The front arms of our folding drone are hollow beams, open underneath, with two 0.6 mm motor leads inside. This part closes the inner stretch of the opening so that the leads cannot hang out.

Measure x outward from the fold axis and z up from the motor axis, in mm. The opening starts at x = 7.6, where a block fills one side of the beam and the leads pass on the other, and the next cover begins at x = 37. It is 7.3 wide up to x = 12 and widens to 8.9 at x = 21. The arm's underside lies at z = -3 up to x = 12, then slopes to -5.2 at x = 15 and stays there. Nothing may stand below it, because other parts pass close by when folding. The leads keep above z = -1.6. In the arm, a boss 3.2 across ends at x = 24, z = -2.9, with a pilot for a 1.4 x 4 tapping screw whose head is 2.7 across and 1.2 high. The same part serves left and right: 400,000 a year.

It carries no load beyond a finger's push, so a thin strip is enough: ABS like the arm, injection moulded, 1.05 mm thick. It follows the arm's underside, level at z = -3, then down the slope to -5.2, and so lies flush along its length.

It runs from x = 7.9 to 36.5, which leaves 0.3 mm at the block and 0.5 mm at the next cover. The width grows from 6.9 to 8.5 mm with the opening, about 0.2 mm clear on each side. The outline is symmetrical about the beam, so one mould serves both arms.

One screw holds it. A 5.5 mm boss rises to meet the arm's boss at z = -2.9. A counterbore 3.1 mm wide and 1.3 mm deep swallows the head and leaves 1 mm of plastic under it. The sides of the opening keep the strip from turning round its single screw.

The part in FreeCAD (millimetres):

```python
"""Front undercover."""

import FreeCAD as App
import Part
from FreeCAD import Vector

THIN = 1.05
SEAT_T = 1  # under a sunk screw head
SMALL = dict(d=1.4, length=4, pilot=1.1, clear=1.7, sink=3.1, boss=3.2)
FRONT = dict(y=-30.5, z=41, length=70, open=-28.5, folded=81, stop=7.4, core=2)
ARM_TOP, ARM_RIM, ARM_HALF, NECK_HALF = 5.1, -5.2, 5.5, 4.7
ROOT_TOP = 4
ROOT_BOTTOM = -3
ROOT_END, ROOT_RAMP = 12, 15
NECK_ROWS = [(0, NECK_HALF, ROOT_TOP, 1.6), (ROOT_END, NECK_HALF, ROOT_TOP, 1.6), (16, 5, ARM_TOP, 1.8), (21, ARM_HALF, ARM_TOP, 2)]  # x, half width, top, edge radius
COVER_T, COVER_GAP = 1.05, 0.15
COVER_END = -33
COVER_SEAT = -2.9
UNDERCOVER_SCREW_X = 24
UNDERCOVER_END = COVER_END - 0.5  # leaves room for its gate mark


def pad(points, way):
    """A closed outline through the points, drawn out along a vector."""
    return Part.Face(Part.makePolygon(points + points[:1])).extrude(way)


def boss(x, d, z0, z1):
    """A round boss that is d across, from z0 up to z1."""
    return Part.makeCylinder(d / 2, z1 - z0, Vector(x, 0, z0))


def sunk(x, screw, z0, seat, z1):
    """A counterbore from z0 to the head's seat, and a clearance hole on to z1."""
    sink = Part.makeCylinder(screw["sink"] / 2, seat - z0, Vector(x, 0, z0))
    clear = Part.makeCylinder(screw["clear"] / 2, z1 - z0, Vector(x, 0, z0))
    return sink.fuse(clear)


spec = FRONT

end, top = spec["length"] + UNDERCOVER_END, ARM_RIM + COVER_T
narrow, wide = (half - THIN - COVER_GAP - 0.05 for half in (NECK_HALF, ARM_HALF))
half = [(spec["stop"] + 0.5, narrow), (ROOT_END + 1, narrow), (NECK_ROWS[-1][0] + 0.5, wide), (end, wide)]

side = [(0, ROOT_BOTTOM), (ROOT_END, ROOT_BOTTOM), (ROOT_RAMP, ARM_RIM), (end, ARM_RIM), (end, top), (ROOT_RAMP + 0.45, top), (ROOT_END + 0.45, ROOT_BOTTOM + COVER_T), (0, ROOT_BOTTOM + COVER_T)]
cover = pad([Vector(x, -10, z) for x, z in side], Vector(0, 20, 0))
plan = [*half, *((x, -y) for x, y in reversed(half))]
cover = cover.common(pad([Vector(x, y, -8) for x, y in plan], Vector(0, 0, 8)))
cover = cover.fuse(boss(UNDERCOVER_SCREW_X, SMALL["sink"] + 2.4, top, COVER_SEAT)).removeSplitter()
cover = cover.cut(sunk(UNDERCOVER_SCREW_X, SMALL, ARM_RIM, COVER_SEAT - SEAT_T, COVER_SEAT))

result = cover.removeSplitter()
Part.show(result)
```
